A toy forklift, pushed by hand across a desk, needs a plate along each side of its chassis that carries the deck and the axles and takes up to 45 N from one axle when a hand leans on the truck. Measured from the middle of the front cross plate and up from the desk, the 3 mm axles pass at 22 and 134 mm, 18.5 mm up, with 19 mm spacer discs running against the outer face; the 3 mm deck lies 46 mm up, with slots of 19.25 × 3.25 mm centred at 43 and 132 mm; and the two 3 mm cross plates, 156 mm apart, each pass a tongue 10 mm high through this plate, centred 32 mm up. The deck reaches 9 mm past the middle of each cross plate and must cover everything; children assemble it indoors without glue, with 1.3 mm wide rubber bands to hand, and we need 4,000 a year.

Everything here lies in one plane, so the rail is a flat panel, laser cut from 3 mm MDF without tooling.

The body is 168 mm long and 28 mm high, from 18 mm over the desk up to the deck. Its ends lie 6 mm beyond the cross plates' middles, which leaves 4.4 mm of board outside each tongue slot and stays under the deck.

The axle's centre is only 0.5 mm above the lower edge, so a plain edge would cut through the hole. A round lug of 19 mm, the size of the spacer disc, closes the wall and gives the disc a full face to run on. The hole is 3.3 mm, for free turning. At 45 N the axle bears with 45/(3 × 3) = 5.0 MPa.

Two hooks, 19 mm long, rise through the deck and stand 3 mm above it. Notches just over the deck take a rubber band, which holds the deck down and lets it come off again.

The part in build123d (millimetres):

```python
"""Side rail. x runs back from its front end, 6 mm ahead of the front cross plate's middle; y is the height over the desk."""

from build123d import *

SIDES = (-1, 1)
T = 3
PLAY = 0.25  # of a tab in its slot
TAB, LONG_TAB = 10, 19
HOOK_OUT, HOOK_NOTCH, HOOK_R = 3, 2, 1
BAND_W = 1.3
WHEEL_D = 37
AXLE_D = 3
AXLE_PLAY = 0.3
AXLE_X, AXLE_Z = (28, 140), WHEEL_D / 2
WASHER_D = 19
RAIL_L = 168
RAIL_Z = 18
RAIL_R = 5
CROSS_X = (6, RAIL_L - 6)
CROSS_HOOK_Z = 32
DECK_Z = 46
DECK_HOOK_X = (49, 138)


def outline(*corners):
    """A polygon of corners (u, v), or (u, v, radius) where they are rounded."""
    points = [c[:2] for c in corners]
    area = sum(a[0] * b[1] - a[1] * b[0] for a, b in zip(points, points[1:] + points[:1]))
    with BuildSketch(mode=Mode.PRIVATE) as shape:
        Polygon(*(points if area > 0 else points[::-1]), align=None)
        for u, v, radius in (c for c in corners if len(c) == 3 and c[2]):
            fillet(shape.vertices().sort_by_distance((u, v, 0))[0], radius)
    return shape.sketch


def panel(u0, u1, v0, v1, radius=0):
    return outline((u0, v0, radius), (u1, v0, radius), (u1, v1, radius), (u0, v1, radius))


def add_hooks(roots, angle, length=TAB, notch=HOOK_NOTCH, notched=SIDES):
    """Tabs that pass through a panel and take a rubber band in notches behind their heads; angle 0 points to +v."""
    half = length / 2
    with BuildSketch(mode=Mode.PRIVATE) as hook:
        add(outline((-half, 0), (half, 0), (half, T + HOOK_OUT, HOOK_R), (-half, T + HOOK_OUT, HOOK_R)))
        with Locations(*[(side * half, T + BAND_W / 2) for side in notched]):
            Rectangle(2 * notch, BAND_W, mode=Mode.SUBTRACT)
    with Locations(*[Location(root, angle) for root in roots]):
        add(hook.sketch)


def cut_slots(centres, angle, length=TAB):
    """Slots for tabs; angle 0 lies along u."""
    with Locations(*centres):
        Rectangle(length + PLAY, T + PLAY, rotation=angle, mode=Mode.SUBTRACT)


with BuildPart() as rail:
    with BuildSketch():
        add(panel(0, RAIL_L, RAIL_Z, DECK_Z, RAIL_R))
        with Locations(*[(x, AXLE_Z) for x in AXLE_X]):
            Circle(WASHER_D / 2)
            Circle((AXLE_D + AXLE_PLAY) / 2, mode=Mode.SUBTRACT)
        add_hooks([(x, DECK_Z) for x in DECK_HOOK_X], 0, LONG_TAB)
        cut_slots([(x, CROSS_HOOK_Z) for x in CROSS_X], 90)
    extrude(amount=T)

result = rail.part
```
